The base frame of a mobile sack-lifting arm needs a member along each side, 300 a year. It is welded between two end rails whose inner faces are 1,070 mm apart and which are 50 mm high. Two cross rails, 70 mm wide and 50 mm high, butt on its inner face 230 mm either side of its middle. They bring in the column's moment as 4.6 kN up at one and 4.6 kN down at the other, and this reverses as the arm swings, 2.5 million times. The feet carry the frame 560 mm either side of the middle. Top and underside must lie flush with the end rails, and there is 80 mm of width. The welds count as fatigue class 71.

Fatigue at the cross-rail welds decides this part. The feet react with 4.6 × 460/1,120 = 1.9 kN, so the bending moment at a cross rail is 1.9 kN × 330 mm, about 620 N m each way.

Solid S355 flat bar, 70 × 50 mm, has a section modulus of 29,200 mm³. The stress is 21 MPa, a range of 42 MPa, against about 66 MPa allowed for class 71 at 2.5 million cycles. A 50 × 50 × 4 box would reach about 130 MPa and crack.

The bar is sawn square to 1,070 mm, so the cut ends set the distance between the end rails. Its 50 mm height makes it flush with them. Nothing on the machine screws into the bar, so it has no holes and goes in either way round. Two blind M8 threads in its outer face would hold nothing and cost 600 tapped holes a year.

CAD program (CadQuery, mm):

```python
"""Side rail. A plain bar along x."""

import cadquery as cq

RAIL_W, RAIL_H, BEAM_W = 50, 50, 70  # side and cross rails are solid bar as high as the end rails: the column's moment turns in them at every swing
FOOT_Y = 560
SIDE_RAIL_L = 2 * FOOT_Y - RAIL_W


result = cq.Workplane("XY").box(SIDE_RAIL_L, BEAM_W, RAIL_H)
```
